Two slotted light sensors tell a turntable's controller that an axis has passed its travel, and this bracket holds them over the edge of a turning flag. Measured from the mounting face, the flag runs at 30 to 32 mm. Each sensor is 14 mm wide and 14 mm high, with a 5 mm slot at mid height, and is held by two M3 x 20 screws 7 mm apart. The sensors sit side by side 16 mm apart, with their screws 3 mm outward of the bracket's centre line. The face has two M4 threads 48 mm apart on that line, and an encoder ring turns 13 mm inward of it. There's no load but the cables' tug, and the place is dry and clean. Each table takes two, so 60 a year.

Height decides this part. The slot's middle is 7 mm above the sensor's base and the flag's middle is at 31 mm, so the sensors must sit at 24 mm. The flag then has 1.5 mm free on either side.

A solid block of 6061 is the simplest thing that stiff and that small, milled from bar in two holdings, tumbled and anodised. It is 14 mm wide, which leaves 6 mm to the encoder ring, and 62 mm long. The two sensors take up the middle 30 mm, and the M4 screws stand outside them, so the bracket can be fixed or removed with the sensors in place.

Those screws are sunk 17 mm, leaving 7 mm under their heads, so short M4 x 16 screws do. Four M3 threads, 12 mm deep, take the sensors; a 20 mm screw through a 14 mm sensor uses 6 mm of them.

The model, in CadQuery:

```python
"""Sensor bracket."""

import cadquery as cq

PITCH_OF = {3: 0.5, 4: 0.7, 5: 0.8, 6: 1, 8: 1.25, 10: 1.5, 12: 1.5, 16: 2}
CLEARANCE = {3: 3.4, 4: 4.5, 5: 5.8, 6: 6.6, 8: 9, 10: 11}
COUNTERBORE = {3: 6, 4: 8, 5: 9, 6: 10.5, 8: 14, 10: 17.5}
SENSOR_Y = 8
SENSOR_PITCH = 7
STATION_SCREW_Y = 24
BRACKET_W = 14
BRACKET_L = 62
SENSOR_LIFT = 24
SENSOR_SCREW_X = 3

SENSOR_SCREWS = [(SENSOR_SCREW_X, side * SENSOR_PITCH / 2) for side in (-1, 1)]
BLOCK_R = 3
length = BRACKET_W
width = BRACKET_L
height = SENSOR_LIFT
screws = [(0, side * STATION_SCREW_Y) for side in (-1, 1)]
unit = [(x, side * SENSOR_Y + y) for side in (-1, 1) for x, y in SENSOR_SCREWS]
thread_depth = 12

result = (
    cq.Workplane("XY")
    .box(length, width, height, centered=(True, True, False))
    .edges("|Z")
    .fillet(BLOCK_R)
    # counterbored M4 screws
    .faces(">Z")
    .workplane(origin=(0, 0, 0))
    .pushPoints(screws)
    .cboreHole(CLEARANCE[4], COUNTERBORE[4], height - 7)
    # blind M3 threads, drilled three pitches deeper
    .faces(">Z")
    .workplane(origin=(0, 0, 0))
    .pushPoints(unit)
    .cboreHole(3 - PITCH_OF[3], 3, thread_depth, depth=thread_depth + 3 * PITCH_OF[3])
)
```
